A 3 mm steel side panel on a mulcher's engine bay has a small inspection opening, and this part closes it from outside. The opening is 100 mm long and 28 mm high. Measured from its middle, two M5 screws enter the panel 2 mm higher, 71 mm to either side. The panel bends inward 92 mm ahead of the middle, and its foot begins to curve inward 30 mm below it. Branches scrape along the panel, and rain and chaff should stay out. We need 120 a year.

Two screws and a flat plate are enough here; a hinge would catch on branches. I cut it by laser from 3 mm mild steel, the panel's own thickness, so a branch that bends one would bend the other.

It measures 174 x 56 mm. It overlaps the opening by 16 mm above and 12 mm below, which sheds rain without a gasket and stops 4 mm short of the foot's curve. At the ends it reaches 37 mm past the opening, since the screws sit there: the middle of each 5.5 mm hole is 16 mm from the plate's end. The front end stays 5 mm clear of the panel's bend, so the plate lies flat. Corners are rounded to 4 mm for hands and twigs.

The model, in FreeCAD:

```python
"""Hatch. x points out from the panel's outer face, y to the machine's rear, z up; the middle of the opening is at y = -165, z = 410."""

import FreeCAD as App
import Part
from FreeCAD import Vector

CLEAR = {3: 3.4, 4: 4.5, 5: 5.5, 6: 6.6, 8: 9, 10: 11, 12: 13.5, 16: 17}  # clearance holes
PANEL_T = 3
HATCH = (-252, -78, 384, 440)
HATCH_HOLES = [(-236, 412), (-94, 412)]

y0, y1, z0, z1 = HATCH
hatch = Part.makeBox(PANEL_T, y1 - y0, z1 - z0, Vector(0, y0, z0))
corners = [e for e in hatch.Edges if abs(e.CenterOfMass.x - PANEL_T / 2) < 0.01]
hatch = hatch.makeFillet(4, corners)

for y, z in HATCH_HOLES:
    hatch = hatch.cut(Part.makeCylinder(CLEAR[5] / 2, PANEL_T + 2, Vector(-1, y, z), Vector(1, 0, 0)))

result = hatch
Part.show(result)
```
